A clear polystyrene tray for growing cells needs its top closed for good, leak-tight at 7 kPa, with light still passing through to a microscope below. Taking the tray's rear top edge as datum, its outline is 209 mm long and 137 mm wide, narrowing from 149 mm forward to 57 mm at the front, its corners rounded to 10 mm at the rear, 14 mm where the narrowing starts and 8 mm at the front; the edge offers an outer land 0.5 mm wide, then a step 0.2 mm deep that runs to the wall's inner face, 2.6 mm in. Four filled flasks (8 N) stack on top, standing on a foot 1.5 mm high whose outer face is 2.41 mm inside the same outline and on two front feet, 22 mm long, centred 20 mm either side of the middle, with front faces 187.9 mm forward; they may slip 1 mm at most. The yearly need is 2,000,000.

Clear medical polystyrene lets light through and welds to the tray. The lid is a flat plate, an even 1.6 mm thick, injection moulded.

Underneath, a tongue 1 mm wide and 1 mm high fits inside the tray's wall with 0.25 mm of play and locates the lid. Outside it runs a weld bead, 1.3 mm wide and 0.6 mm high, centred over the step. Its section is 0.42 mm², the same as the step's 2.1 × 0.2 mm, so ultrasonic welding melts it down 0.4 mm, fills the step and lands the lid on the outer land.

On top, a rim 1 mm high and 2 mm wide surrounds the foot above with 0.41 mm of play each side. Two ribs, 22 mm long with their near faces 188.4 mm forward, stop the front feet after 0.46 mm. The middle stays free of ribs for the light, so the plate will bulge under pressure; the weld's strength at 7 kPa is to be tested.

The model, in build123d:

```python
"""Lid."""

from functools import cache
from build123d import *

LENGTH = 209
WIDTH = 137
SIDE_LENGTH, FRONT_WIDTH = 149, 57
REAR_R, SHOULDER_R, FRONT_R = 10, 14, 8
WALL = 1.6
DRAFT, RIB_DRAFT = 1.5, 5
FLANGE = 1
RIM_H, RIM_W, RIM_R = 1, 2, 0.4
LID_RIB_X, LID_RIB_Y, RIB_LENGTH, RIB_W = -189, 20, 22, 1.2
LID_DIMPLE_X = -194
TONGUE_W, TONGUE_H, TONGUE_PLAY = 1, 1, 0.25
LAND_W = 0.5
BEAD_W, BEAD_H, BEAD_FLANK = 1.3, 0.6, 45  # energy director as moulded
DIMPLE_D, DIMPLE_DEPTH, PIP_D = 4, 0.3, 1.5
ON_BASE = (Align.CENTER, Align.CENTER, Align.MIN)


def prism(inset, z, height, taper):
    """The flask's plan, set in from the flange's edge at z; it narrows by the taper as it leaves z."""
    half = [(0, WIDTH / 2), (-SIDE_LENGTH, WIDTH / 2), (-LENGTH, FRONT_WIDTH / 2)]
    with BuildPart() as solid:
        with BuildSketch(Plane.XY.offset(z)) as plan:
            Polygon(*half, *[(x, -y) for x, y in reversed(half)], align=None)
            for (x, _), radius in zip(half, (REAR_R, SHOULDER_R, FRONT_R)):
                fillet(plan.vertices().filter_by_position(Axis.X, x - 0.1, x + 0.1), radius)
            if inset:
                offset(amount=-inset)
        extrude(amount=height)
        draft(solid.faces().filter_by(Axis.Z, reverse=True), Plane((0, 0, z), z_dir=(0, 0, height)), taper)
    return solid.part


def ridge(inset, width, z, height, taper=RIB_DRAFT):
    """A drafted rib that follows the plan; a negative height hangs down."""
    with BuildPart() as rib:
        add(prism(inset, z, height, taper))
        add(prism(inset + width, z, height, -taper), mode=Mode.SUBTRACT)
    return rib.part


def dimple(d, pip_d):
    """A shallow hollow under z = 0, round a pip that ends flush."""
    with BuildPart() as hollow, Locations((0, 0, -DIMPLE_DEPTH)):
        Cone(d / 2 - DIMPLE_DEPTH / 2, d / 2, DIMPLE_DEPTH, align=ON_BASE)
        Cylinder(pip_d / 2, DIMPLE_DEPTH, align=ON_BASE, mode=Mode.SUBTRACT)
    return hollow.part


@cache
def make_lid():
    """Its origin lies on the seam."""
    with BuildPart() as lid:
        add(prism(0, 0, WALL + RIM_H, DRAFT))
        add(prism(RIM_W, WALL, RIM_H, -RIB_DRAFT), mode=Mode.SUBTRACT)
        # Two ribs stop the front feet of the flask above
        with BuildSketch(Plane.XY.offset(WALL)), Locations((LID_RIB_X, LID_RIB_Y), (LID_RIB_X, -LID_RIB_Y)):
            SlotOverall(RIB_LENGTH, RIB_W, rotation=90)
        extrude(amount=RIM_H, taper=RIB_DRAFT)
        fillet(lid.edges().group_by(Axis.Z)[-1], RIM_R)
        add(ridge(FLANGE + WALL + TONGUE_PLAY, TONGUE_W, 0, -TONGUE_H))
        # The bead is drawn as moulded, 0.4 into the step's floor; welding melts it down to fill the step
        add(ridge((LAND_W + FLANGE + WALL - BEAD_W) / 2, BEAD_W, 0, -BEAD_H, BEAD_FLANK))
        add(Pos(LID_DIMPLE_X, 0, WALL) * dimple(DIMPLE_D, PIP_D), mode=Mode.SUBTRACT)
    return lid.part


result = make_lid()
```
